- Carries one mecanum wheel of a 69 kg robot and takes its drive from a gear motor.
- Datum: the gearbox's front face; distances run outward. A 32 mm centring boss stands 3 mm out of that face.
- Gearbox shaft: 12 mm, 19 long, with a 4 mm key that stands 1.5 mm proud, from 5 to 18 mm.
- Two 6002 bearings (15 x 32 x 9), at 25 to 34 and 43 to 52 mm. A retaining ring just inside them leaves a 21.9 mm opening. Two loose spacers, bore 15.1 and 9 long, fill the gaps between the inner rings and from the outer one to the wheel hub.
- Wheel hub: bore 15, from 61 to 121 mm, with a 5 mm keyway, held by an end washer.
- Worst load: 340 N up, at most 27 mm outside the wheel's middle (at 96 mm), with 125 N of side thrust at 64 mm radius. Torque 8 N m peak.
- The wheel must come off for service; the bearings' inner rings must not creep.
- 160 a year, for indoor use.

Bending at the outer bearing's middle governs: (340 x 75.5 + 125 x 64) / 331 = 102 MPa in a 15 mm shaft. C45 carries that with a wide margin, so the bearing bore can set the diameter. The shaft is turned from bar, its seats ground, then blackened.

The inner end is a 20 mm sleeve over the gearbox shaft. It passes the retaining ring, and its end is the shoulder for the first bearing. The socket is 21 mm deep from the datum, so the gearbox shaft doesn't bottom. An open slot takes the key, which presses with 8,000 / 6 / (13 x 1.5) = 68 MPa.

The bearing seat is 15.006 mm, for a press fit on the inner rings. Beyond it the shaft drops to 14.98, so the wheel slides off by hand. It ends 1 mm inside the hub, so that the M6 end screw clamps the hub and not the shaft.

The part in CadQuery (millimetres):

```python
"""Stub shaft."""

import math
import cadquery as cq

WHEEL_W = 70
TRACK = 552
PITCH = {3: 0.5, 4: 0.7, 5: 0.8, 6: 1, 8: 1.25}
LEAD_IN = 0.5
BLOCK_L = 54
BLOCK_X = 180
BLOCK_LIP = 2
BEARING = (15, 32, 9)  # 6002
BEARING_GAP = 9
OUTER_BEARING_Z = BLOCK_L - BLOCK_LIP - BEARING[2]
INNER_BEARING_Z = OUTER_BEARING_Z - BEARING_GAP - BEARING[2]
WHEEL_Z, HUB_L = TRACK / 2 - BLOCK_X, 60
HUB_END = WHEEL_Z - WHEEL_W / 2 + HUB_L
SLEEVE_D, SLEEVE_Z, SLEEVE_FLOOR, SLEEVE_SLOT_END = 20, 4, 21, 20
SEAT_D, WHEEL_SEAT_D = 15.006, 14.98  # k5 for the bearings, f7 for the wheel
WHEEL_KEY, WHEEL_KEY_Z, KEYWAY_DEEP = (25, 5), 90, 3  # DIN 6885 A 5 x 5 x 25
GEARBOX_SHAFT = (12, 19)
GEARBOX_KEY = 4


def turned(profile):
    """A body of revolution about z through (radius, z) points."""
    return cq.Workplane("XZ").polyline(profile).close().revolve(360, (0, 0, 0), (0, 1, 0))


def tapped(body, d, deep):
    """A blind thread in the top face, with the end of its core hole."""
    return body.faces(">Z").workplane().cboreHole(core_d(d), d, deep, depth=deep + 3 * PITCH[d])


def core_d(d):
    return math.ceil(round((d - PITCH[d]) * 10, 3)) / 10


SHAFT_END, SHAFT_THREAD = HUB_END - 1, 16
SHAFT_PROFILE = [(WHEEL_SEAT_D / 2 - LEAD_IN, SHAFT_END), (WHEEL_SEAT_D / 2, SHAFT_END - LEAD_IN), (WHEEL_SEAT_D / 2, BLOCK_L), (SEAT_D / 2, BLOCK_L - 1),
                 (SEAT_D / 2, INNER_BEARING_Z), (SLEEVE_D / 2, INNER_BEARING_Z), (SLEEVE_D / 2, SLEEVE_Z + LEAD_IN), (SLEEVE_D / 2 - LEAD_IN, SLEEVE_Z)]

socket = GEARBOX_SHAFT[0] / 2
shaft = turned([(0, SHAFT_END), *SHAFT_PROFILE, (socket + LEAD_IN, SLEEVE_Z), (socket, SLEEVE_Z + LEAD_IN), (socket, SLEEVE_FLOOR), (0, SLEEVE_FLOOR)])

# the slot for the gearbox's key
sleeve_slot = cq.Workplane("YZ").slot2D(2 * SLEEVE_SLOT_END, GEARBOX_KEY, 90).extrude(SLEEVE_D)
keyway = (
    cq.Workplane("YZ", origin=(BEARING[0] / 2 - KEYWAY_DEEP, 0, WHEEL_KEY_Z))
    .slot2D(*WHEEL_KEY, 90)
    .extrude(2 * KEYWAY_DEEP)
)
shaft = shaft.cut(sleeve_slot).cut(keyway)

result = tapped(shaft, 6, SHAFT_THREAD)
```
